- Holds a drone's cruise motor in the nose of its body. z runs forward from the motor's mounting face.
- Motor: ø50, its outer bell turns, and it reaches 39 mm behind that face. Four M3 threads on a 25 mm circle. A ø12.5 propeller boss turns through the middle, and a ø22 flange turns 3.6 mm ahead of the face.
- The motor's leads leave it upward at z -4.5, in a sleeve 14.8 wide and 5.8 high. The motor must go in with its leads attached.
- Body: a ø60.4 bore, open ahead of z -19. Over it a slot for the leads, 15.2 wide and up to 43.2 mm above the axis, runs from the front edge back to z -53. The cage enters from behind and bears on a face at z -36, with M3 inserts 35 mm to each side and 12 mm above and below the axis.
- Loads: 35 N forward pull, 1.2 N m torque.
- The motor needs cooling air from ahead. 40 a year.

The motor wants a true face square to a round fit, so I turn the cage from 6061-T6 bar, then drill and slot it on the mill and anodise it black.

It is a cup of ø60 outside and ø56 inside, which leaves 3 mm round the turning bell. The front plate is 3 mm thick. It takes countersunk screws, because the propeller's flange runs only 0.6 mm ahead of it, and a ø14 hole clears the boss.

At the rear a ø84 flange, 3 mm thick, bears on the body from inside, so thrust pulls it home. Its top and bottom are cut to 63 mm across, as the screws sit at the sides.

Air enters by four ø14 holes in the front plate and a 20 × 9 mm window in each side, ahead of the body's edge. The leads' slot is 15 mm wide and open to the rear through the flange, so the wired motor slides in. A shallow groove runs round the cup at z -12.

The model, in OpenSCAD:

```openscad
// Motor cage. z forward from the cruise motor's base, x to starboard, y down.

$fn = 192;
eps = 0.01;

M3_CLEAR = 3.4;
SUNK_HEAD = 6.72;
LEAD_IN = 0.5;
CAGE_D = 60;
CAGE_BORE = 56;
CAGE_FRONT = 3;
CAGE_LENGTH = 39;
CAGE_GROOVE = [-12, 1, 0.5];  // z, width, depth
FLANGE_D = 84;
FLANGE_T = 3;
FLANGE_FLATS = 63;
FLANGE_BOLTS = [for (x = [-35, 35], y = [-12, 12]) [x, y]];
CRUISE_BOLTS = 25;  // motor base: four M3 on a 25 circle
CAGE_HOLE = 14;
CAGE_VENTS = [40, 14];  // circle, diameter
CAGE_PINHOLES = [49, 3];
CAGE_WINDOW = [-11, 20, 9];  // z, length, width
LEAD_SLOT = [-4.5, 15, 6];

rear = CAGE_FRONT - CAGE_LENGTH;
groove = CAGE_GROOVE[0];
width = CAGE_GROOVE[1];
deep = CAGE_GROOVE[2];

function circle_of(diameter, count = 4, start = 45) =
    [for (k = [0 : count - 1]) diameter / 2 * [cos(start + 360 * k / count), sin(start + 360 * k / count)]];

// Upright holes, between two heights.
module holes(places, diameter, bottom, top) {
    for (p = places)
        translate([p[0], p[1], bottom - eps])
            cylinder(d = diameter, h = top - bottom + 2 * eps);
}

// A rounded rectangle, between two values on each axis.
module window(x, y, corner) {
    translate([x[0] + corner, y[0] + corner])
        offset(r = corner)
            square([x[1] - x[0] - 2 * corner, y[1] - y[0] - 2 * corner]);
}

module slot(length, width) {
    hull()
        for (side = [-1, 1])
            translate([side * (length - width) / 2, 0])
                circle(d = width);
}

module body() {
    intersection() {
        rotate_extrude()
            polygon([
                [CAGE_HOLE / 2, 0],
                [CAGE_HOLE / 2, CAGE_FRONT],
                [CAGE_D / 2 - LEAD_IN, CAGE_FRONT],
                [CAGE_D / 2, CAGE_FRONT - LEAD_IN],
                [CAGE_D / 2, groove + width],
                [CAGE_D / 2 - deep, groove + width],
                [CAGE_D / 2 - deep, groove],
                [CAGE_D / 2, groove],
                [CAGE_D / 2, rear],
                [FLANGE_D / 2, rear],
                [FLANGE_D / 2, rear - FLANGE_T],
                [CAGE_BORE / 2, rear - FLANGE_T],
                [CAGE_BORE / 2, 0]
            ]);
        cube([FLANGE_D + 2, FLANGE_FLATS, FLANGE_D + 2], center = true);
    }
}

difference() {
    body();

    holes(FLANGE_BOLTS, M3_CLEAR, rear - FLANGE_T, rear);
    holes(circle_of(CAGE_VENTS[0], 4, 0), CAGE_VENTS[1], 0, CAGE_FRONT);
    holes(circle_of(CAGE_PINHOLES[0]), CAGE_PINHOLES[1], 0, CAGE_FRONT);

    // countersunk motor bolts
    holes(circle_of(CRUISE_BOLTS), M3_CLEAR, 0, CAGE_FRONT);
    for (p = circle_of(CRUISE_BOLTS))
        translate([p[0], p[1], CAGE_FRONT - SUNK_HEAD / 2])
            cylinder(r1 = 0, r2 = SUNK_HEAD / 2 + eps, h = SUNK_HEAD / 2 + eps);

    // windows to port and starboard
    translate([0, 0, CAGE_WINDOW[0]])
        rotate([90, 0, 90])
            linear_extrude(CAGE_D + 2, center = true)
                slot(CAGE_WINDOW[1], CAGE_WINDOW[2]);

    // lead slot, open to the rear
    rotate([90, 0, 0])
        linear_extrude(FLANGE_D / 2)
            window([-LEAD_SLOT[1] / 2, LEAD_SLOT[1] / 2],
                   [2 * rear, LEAD_SLOT[0] + LEAD_SLOT[2] / 2],
                   LEAD_SLOT[2] / 2);
}
```
